Where a robot's arm link meets its shoulder housing, a band of bare reducer flange and casing shows. It needs a bright, wipeable cover that stays with the housing. Distances run along the joint's axis from the reducer's flange seat, positive toward the link.

- The motor casing's flange is 115.6 mm across, from −3 to 0.
- The reducer's flange is 115 mm across, from 0 to 9.
- The housing's face is at −3 and the turning link's edge at 9.5; both are 122 mm across there.
- The cover goes on from the link's side, before the link is fitted, and must not touch the link.
- No screws may show.
- It carries no load but knocks, and is wiped with disinfectant.
- 800 a year.

With no screws allowed, the ring has to hold by its fit. I bore it to 115.51 mm, 0.09 under the casing's flange, and press it on there. It clears the reducer's flange by 0.25 mm all round, so the press does not squeeze the bearing side.

If the casing did not yield at all, the hoop stress would be 0.09 / 115.5 × 69,000 = 54 MPa, which 6061-T6 bears easily.

The ring is 12 mm long, from −3 to 9. It covers both flanges and leaves 0.5 mm to the turning link. An outside of 122 mm makes it flush with both neighbours, with a wall of about 3.2 mm.

It is turned from tube, which wastes less than bar, then polished and chrome plated for the bright, wipeable face. A 0.3 mm chamfer in the bore leads it onto the casing. Both outer edges are broken by 0.5 mm.

CAD program (CadQuery, mm):

```python
"""Shoulder ring."""

import cadquery as cq

CASING_FLANGE = 3
PRESS = 0.09
flange, flange_t = 115, 9
ring_seat = flange + 0.6
SHOULDER_RING = 122

low, high = -CASING_FLANGE, flange_t
bore = (ring_seat - PRESS) / 2
d = SHOULDER_RING
profile = [
    (bore + 0.3, low),
    (d / 2 - 0.5, low),
    (d / 2, low + 0.5),
    (d / 2, high - 0.5),
    (d / 2 - 0.5, high),
    (bore, high),
    (bore, low + 0.3),
]

result = cq.Workplane("XZ").polyline(profile).close().revolve(360, (0, 0, 0), (0, 1, 0))
```
